Datum: midway between the hip axes, x left, y back, z up; points are (x, z). This frame closes a robot's torso from behind.

It clamps four limb servos (2.3 N m each about y): clamp faces y 17.2, recesses 4.75 mm, 2.7 deep, at (±19.5, 41.5), (±52.5, 41.5), (±51.5, 83.5), (±51.5, 116.5). Their plugs stick out to y 23.4, within x ±(36 ± 11.3) below z 34, and z 100 ± 11.3 beyond x ±59. From each set one lead, 4.5 mm wide, runs on over the clamp: up to z 41 at x 43 and x -29, and inward to x 52 at z 107 and x -52 at z 93.

With the front frame, met at y 0 and screwed through the recesses and at (±21.5, 116.5), it guides the neck's 25.6 mm hub, z 118 to 121; falls put 8 N m there.

It carries the neck servo (face y 11; (15, 89), (15, 103)), power board (y 30; (±33, 91), (0, 115)), back shell (y 25; (±45, 91), (±37, 38); roof underside z 121) and shoulder covers (y 25; (±35, 112), (±45, 105)). Shield the board's unfused joints, 33 × 8 at (2.5, 88). Drivers pass at (±44, 70), (±11, 32), and the neck's plug, 7.8 × 4.5, at (27.5, 82). Yearly: 5,000.

The plugs decide the outline. I take a plate of PA6-GF30, 2.2 mm thick, lying 0.1 mm behind the clamps, and notch it at the lower edge, so that the lower two sets of plugs stand through it, and at both sides for the leads of the upper two, whose plugs stand 1.5 mm beyond its edge.

Spigots enter the clamps' recesses. A servo's 2.3 N m over two screws 33 mm apart is 70 N, half of it on this frame. Toward the front grows half of the neck's deck, 3 mm thick with a 26 mm bore, on two walls. Small spigots at its end align it with the other half.

Posts carry board, shell and covers at their own levels. Walls 1.3 mm thick box in the unfused joints and end 0.1 mm short of the board. A ledge reaches back to y 24.5, 0.2 mm under the shell's roof, and closes the gap there.

Four 5.6 mm holes pass the driver. All of this draws fore and aft, so the injection mould parts at the inner face.

The part in build123d (millimetres):

```python
"""Back frame."""

import functools
import math
from build123d import *

HIP_X = 36  # hip roll axes, each side of the middle; the torso's origin lies between them
SHOULDER_X, SHOULDER_Z = 93, 100  # shoulder roll axes
SIDES = {"right": -1, "left": 1}
WALL = 2
PLATE = 2.2  # glass-filled frames
DRAFT = 1  # degrees
BORE_DRAFT = 0.6
GRIP_DRAFT = 0.5  # of the neck's deck, its walls and tubes
FIT = 0.1  # between pieces that locate each other
PILOT, CLEAR, HEAD_ROOM = 1.75, 2.4, 4.6  # holes for the 2.2 tapping screws and for M2
DRIVER_WAY = 5.5
BOSS = 4.6
SERVO_W = 32
WAIST_FROM = 34
WAIST_TO = 49
WAIST_STEP = 1
SMALL_T = 22
SMALL_HOLES = [(-7, -15), (7, -15)]
YAW_SERVO_Z = 96
EAR_Y = 16.5
EAR_SEAT = 14.5
EAR_Z = (WAIST_FROM + WAIST_TO) / 2
CLAMP_X = SERVO_W / 2 - WAIST_STEP + PLATE
LANE = 7
PLINTH_W = 22.6
FRAME_IN = CLAMP_X + FIT
FRAME_OUT = FRAME_IN + PLATE
FRAME_EDGE = [(44, 27, 3), (57, 35, 3), (57, 46, 2), (50, 52, 3), (50, 73, 3), (57.5, 79, 2), (57.5, 127.8, 1.5), (48, 127.8, 1.5), (43, 121, 3)]  # the horn props the shoulder cover
FRAME_SCREWS = [(s * x, z) for s in (-1, 1) for x, z in ((HIP_X - EAR_Y, EAR_Z), (HIP_X + EAR_Y, EAR_Z), (SHOULDER_X - EAR_Z, SHOULDER_Z - EAR_Y), (SHOULDER_X - EAR_Z, SHOULDER_Z + EAR_Y))]
CHEST_SCREWS = [(-44, 70), (44, 70), (-11, 32), (11, 32)]
BACK_SCREWS, BACK_POST = [(-45, 91), (45, 91), (-37, 38), (37, 38)], 25
YAW_SCREWS = [(-z, YAW_SERVO_Z + x) for x, z in SMALL_HOLES]
DECK_W, DECK_TOP, DECK_T, DECK_WALL_X, DECK_WALL_H = 62, 121, 3, 24.6, 18  # each frame carries half of the deck in which the neck runs
DECK_SCREWS = [(-21.5, 116.5), (21.5, 116.5)]
DECK_TUBE = 6.6
DECK_SPIGOT = 4.4
NECK_WAY = (27.5, 82)
LEDGE_W, LEDGE_T, LEDGE_Y = 86, 1.6, 24.5  # it laps under the back shell's roof
JOINT_GUARD, GUARD_T = (35.6, 11, 2, (2.5, 88)), 1.3  # walls that box in the solder joints of the pack's leads and of the fuse holder
MOTION_AT = (0, 30, 101)
MOTION_HOLES = [(-33, -10), (33, -10), (0, 14)]
HUB_D = 25.6
HUB_PLAY = 0.2
BRIDGE_FACE = -27
COVER_SCREWS = [(35, 112), (45, 105)]


def spot(axis, a, b, level):
    return Vector({"X": (level, a, b), "Y": (a, level, b), "Z": (a, b, level)}[axis])


def corners(points):
    """Each corner of a closed outline with the way back, the way on and its radius."""
    flat = [Vector(p[0], p[1]) for p in points]
    return [(here, flat[k - 1] - here, flat[(k + 1) % len(flat)] - here, points[k][2] if len(points[k]) > 2 else 0) for k, here in enumerate(flat)]


def outline(points, axis="Z", level=0):
    """A closed wire through (a, b) or (a, b, corner radius), square to the axis."""
    every = corners(points)
    wanted = [r / math.tan(math.radians(back.get_angle(on)) / 2) for _, back, on, r in every]
    room = [min(1, (on.length - 0.2) / max(wanted[k] + wanted[(k + 1) % len(every)], 0.01)) for k, (_, _, on, _) in enumerate(every)]
    runs = []
    for k, (here, back, on, r) in enumerate(every):
        share, half = min(room[k - 1], room[k]), math.radians(back.get_angle(on)) / 2
        back, on = back.normalized(), on.normalized()
        run = [here + back * wanted[k] * share, here + (back + on).normalized() * r * share * (1 / math.sin(half) - 1), here + on * wanted[k] * share] if r else [here]
        runs.append([spot(axis, p.X, p.Y, level) for p in run])
    edges = []
    for run, following in zip(runs, runs[1:] + runs[:1]):
        if len(run) > 1:
            edges.append(Edge.make_three_point_arc(*run))
        edges.append(Edge.make_line(run[-1], following[0]))
    return Wire(edges)


def inset(points, by):
    """The outline moved inward; outward if by is negative."""
    every = corners(points)
    hand = math.copysign(1, sum(here.cross(on).Z for here, _, on, _ in every))
    moved = []
    for here, back, on, r in every:
        first, second = Vector(back.Y, -back.X).normalized() * hand, Vector(-on.Y, on.X).normalized() * hand
        there = here + (first + second) * (by / (1 + first.dot(second)))
        moved.append((there.X, there.Y, r and max(r - by * math.copysign(1, on.cross(back).Z * hand), 0.25)))
    return moved


def slope(length, draft=DRAFT):
    return abs(length) * math.tan(math.radians(draft))


def stacked(axis, *layers):
    """A solid ruled through (outline, level) layers."""
    return Solid.make_loft([outline(points, axis, level) for points, level in layers], ruled=True)


def drafted(points, axis, start, end, draft=DRAFT):
    """An outline extruded from start to end, narrowing by the draft."""
    return stacked(axis, (points, start), (inset(points, slope(end - start, draft)), end))


def peg(axis, at, d, start, end, draft=BORE_DRAFT):
    """A round post or hole, d across at start, narrowing by the draft toward end."""
    origin = spot(axis, *at, start)
    base = Plane(origin, z_dir=spot(axis, *at, end) - origin)
    if not draft:
        return Solid.make_cylinder(d / 2, abs(end - start), base)
    return Solid.make_cone(d / 2, d / 2 - slope(end - start, draft), abs(end - start), base)


def pegs(axis, places, d, start, end, draft=BORE_DRAFT):
    return [peg(axis, at, d, start, end, draft) for at in places]


def spigot(axis, at, d, start, end):
    """A drafted post with a lead-in at its end."""
    with BuildPart() as post:
        add(peg(axis, at, d, start, end))
        chamfer(min(post.edges().filter_by(GeomType.CIRCLE), key=lambda edge: edge.radius), 0.3)
    return post.part


def oblong(width, height, radius=0, at=(0, 0)):
    return [(at[0] + a * width / 2, at[1] + b * height / 2, radius) for a, b in ((-1, -1), (1, -1), (1, 1), (-1, 1))]


def both_sides(half):
    return half + [(-p[0], *p[1:]) for p in reversed(half)]


def on_board(at, holes):
    return [(at[0] + x, at[2] + y) for x, y in holes]


def half_deck(way):
    """Half of the neck's bearing, on two walls. The halves meet in the middle, in tubes through which two screws draw them together."""
    root = way * FRAME_IN
    with BuildPart() as deck:
        add(drafted(oblong(DECK_W, DECK_T, 0, (0, DECK_TOP - DECK_T / 2)), "Y", root, 0, GRIP_DRAFT))
        add([drafted(oblong(PLATE, DECK_WALL_H, 0, (s * DECK_WALL_X, DECK_TOP - 1 - DECK_WALL_H / 2)), "Y", root, 0, GRIP_DRAFT) for s in (-1, 1)])
        add(pegs("Y", DECK_SCREWS, DECK_TUBE, root, 0, GRIP_DRAFT))
        add(peg("Z", (0, 0), HUB_D + 2 * HUB_PLAY, DECK_TOP - DECK_T - 1, DECK_TOP + 1, 0), mode=Mode.SUBTRACT)
    return deck.part


@functools.cache
def frame_plate(way):
    """What both torso frames share; way is -1 for the front and 1 for the back"""
    edge, cover_screws = both_sides(FRAME_EDGE), both_sides(COVER_SCREWS)
    rib_top = way * (FRAME_OUT + 1.6)
    with BuildPart() as frame:
        add(drafted(edge, "Y", way * FRAME_IN, way * FRAME_OUT))
        add(half_deck(way))
        add([drafted(oblong(94, 1.5, 0, (0, z)), "Y", way * FRAME_IN, rib_top) for z in (64, 76)])
        add([drafted(oblong(1.5, 88, 0, (x, 74)), "Y", way * FRAME_IN, rib_top) for x in (-9, 9)])
        add([spigot("Y", at, HEAD_ROOM, way * FRAME_IN, way * EAR_SEAT) for at in FRAME_SCREWS])  # into the clamps' ears
        add(pegs("Y", cover_screws, BOSS + 0.4, way * FRAME_IN, way * (-BRIDGE_FACE - WALL)))
        add(pegs("Y", YAW_SCREWS, 5.6, way * FRAME_IN, way * SMALL_T / 2))
        add(pegs("Y", cover_screws, PILOT, way * 30, way * 16, 0), mode=Mode.SUBTRACT)
        add(drafted(oblong(12, 20, 3, (0, 48)), "Y", way * (FRAME_OUT + 1), way * (FRAME_IN - 1)), mode=Mode.SUBTRACT)  # spare cable way
    return frame.part


def plug_way():
    """Room in the back frame for a roll servo's plugs, and for the lead that runs on from them over the clamp."""
    side, end = PLINTH_W / 2 + 0.6, -WAIST_FROM - 0.6
    edge = [(-side, 0), (side, 0), (side, -EAR_Z, 1.5), (LANE - 3, -EAR_Z, 1.5), (LANE - 3, end, 1), (-side, end, 1.5)]
    return drafted(edge, "X", FRAME_IN - FIT, FRAME_OUT + 1, -DRAFT)


X, Y, Z = Vector(1, 0, 0), Vector(0, 1, 0), Vector(0, 0, 1)


def shoulder_servo(side):
    return Plane((SIDES[side] * SHOULDER_X, 0, SHOULDER_Z), x_dir=Y, z_dir=X * SIDES[side]).location


def hip_servo(side):
    return Plane((SIDES[side] * HIP_X, 0, 0), x_dir=Y, z_dir=-Z).location


posts, guard = on_board(MOTION_AT, MOTION_HOLES), oblong(*JOINT_GUARD)
with BuildPart() as frame:
    add(frame_plate(1))
    with Locations(*[place(side) for side in SIDES for place in (hip_servo, shoulder_servo)]):
        add(plug_way(), mode=Mode.SUBTRACT)
    add(pegs("Y", posts, BOSS + 0.4, FRAME_IN, MOTION_AT[1]))
    add(pegs("Y", BACK_SCREWS, BOSS + 0.4, FRAME_IN, BACK_POST))
    add([spigot("Y", at, DECK_SPIGOT, 0, -1.6) for at in DECK_SCREWS])
    add(drafted(oblong(LEDGE_W, LEDGE_T, 0, (0, DECK_TOP - 2 * FIT - LEDGE_T / 2)), "Y", FRAME_IN, LEDGE_Y))
    add(drafted(guard, "Y", FRAME_OUT, MOTION_AT[1] - FIT, BORE_DRAFT) - drafted(inset(guard, GUARD_T), "Y", FRAME_OUT, MOTION_AT[1], -BORE_DRAFT))
    add(pegs("Y", posts + BACK_SCREWS, PILOT + 0.15, MOTION_AT[1] + 1, FRAME_IN - 1), mode=Mode.SUBTRACT)
    add(pegs("Y", FRAME_SCREWS + YAW_SCREWS, CLEAR + 0.2, FRAME_OUT + 1, 10) + pegs("Y", DECK_SCREWS, CLEAR + 0.4, LEDGE_Y, -2), mode=Mode.SUBTRACT)
    add(pegs("Y", CHEST_SCREWS, DRIVER_WAY + 0.1, FRAME_OUT + 3, FRAME_IN - 1), mode=Mode.SUBTRACT)
    add(drafted(oblong(9, 6, 1.5, NECK_WAY), "Y", FRAME_OUT + 1, FRAME_IN - 1), mode=Mode.SUBTRACT)  # the neck's plug goes through here

result = frame.part
```
